- Closes the air outlet in the roof of a hydraulic ram, and lets air out when slackened by half a turn.
- Datum: the sealing face in the ram's recess. The recess is 12 mm across and 7 deep, and another part lies flat across its mouth.
- Below the face an M8 x 1 thread runs through a 7 mm roof. A fixed rod stands 1 mm under that roof.
- A copper washer, 8.2 x 11.9 x 1, lies on the face.
- Oil at 25 MPa from below; mineral oil, room temperature.
- The same 4 mm hexagon key should fit it as fits the rod beneath.
- Needed: 300 a year.

Air has to get past the thread before it can leave under the head. I drill a 1.5 mm hole up from the tip and cross it with another 1.1 mm under the head, in the thread's relief. Half a turn lifts the head 0.5 mm, and air passes over the washer.

The head is 11.6 across and 5.5 high. With the washer it ends 0.5 mm below the recess's mouth. The shank is 8 long, so its tip is flush with the roof's underside and clear of the rod.

Pressure under the whole head gives 25 x 106 = 2.6 kN. At the cross hole about 24 mm² of steel is left, so the stress is 110 MPa, before tightening. 42CrMo4 carries that. The screw is turned, drilled, broached for the 4 mm key to 3 mm deep, and blackened.

The part in build123d (millimetres):

```python
"""Bleed screw. Half a turn lifts it off its copper washer, and the air leaves through the cross hole.
z = 0 is the head's underside, on the washer and so 1 mm above the ram's sealing face."""

import math
from build123d import *

SLIP = 0.1  # loose sliding clearance
EDGE = 0.5
DRILL_POINT = 118
EXTRA_FINE = 1
BLEED_THREAD, BLEED_STUD, BLEED_HEAD_D, BLEED_HEAD_H, BLEED_VENT_L, VENT_D, VENT_Z = 8, 8, 11.6, 5.5, 7, 1.5, -1.1
BLEED_SOCKET = (4, 3, 3.5)
UP = (0, 0, 1)
DOWN = (0, 0, -1)
LEFT = (-1, 0, 0)


def outline(points, at=(0, 0, 0), way=UP):
    corners = [Vector(p[0] / 2, p[1]) for p in points]
    path = []
    for k, (point, corner) in enumerate(zip(points, corners)):
        beside = corners[k - 1], corners[(k + 1) % len(corners)]
        path += [corner + (other - corner).normalized() * point[2] for other in beside] if len(point) > 2 else [corner]
    frame = Plane(origin=at, z_dir=way)
    with BuildSketch(Plane(origin=at, x_dir=frame.x_dir, z_dir=-frame.y_dir)) as half:
        Polygon(*path, align=None)
    return half.sketch


def stud(d, pitch, shoulder, length):
    """A male thread from its relief at the shoulder to its chamfered tip; a negative length points down."""
    root, step = d - 1.5 * pitch, math.copysign(pitch, length)
    return [(root, shoulder), (root, shoulder + 2 * step), (d, shoulder + 2.75 * step), (d, shoulder + length - 0.75 * step), (root, shoulder + length)]


def step(d, start, end):
    return [(d, start), (d, end)]


def point(d, depth):
    """The cone that a drill leaves beyond its full diameter."""
    return [(0, depth + d / 2 / math.tan(math.radians(DRILL_POINT / 2)))]


def bore(at, way, points):
    """Cuts a hole of that outline, (diameter, depth), into the part being built."""
    closed = [(0, points[0][1]), *points] + ([(0, points[-1][1])] if points[-1][0] else [])
    revolve(outline(closed, at, way), Axis(at, way), mode=Mode.SUBTRACT)


def hexagon(af, z):
    with BuildSketch(Plane.XY.offset(z)) as section:
        RegularPolygon(af / 2, 6, major_radius=False)
    return section.sketch


def key_socket(socket, top):
    """Drills and broaches a hexagon socket in the part being built."""
    key, depth, drilled_to = socket
    bore((0, 0, top), DOWN, step(key + 2 * SLIP, 0, drilled_to) + point(key + 2 * SLIP, drilled_to))
    extrude(hexagon(key + SLIP, top), -depth, mode=Mode.SUBTRACT)


with BuildPart() as screw:
    revolve(outline([(0, BLEED_HEAD_H), (BLEED_HEAD_D, BLEED_HEAD_H, EDGE), (BLEED_HEAD_D, 0), *stud(BLEED_THREAD, EXTRA_FINE, 0, -BLEED_STUD), (0, -BLEED_STUD)]), Axis.Z)
    key_socket(BLEED_SOCKET, BLEED_HEAD_H)
    bore((0, 0, -BLEED_STUD), UP, step(VENT_D, 0, BLEED_VENT_L) + point(VENT_D, BLEED_VENT_L))
    bore((BLEED_THREAD / 2, 0, VENT_Z), LEFT, step(VENT_D, 0, BLEED_THREAD))

result = screw.part
```
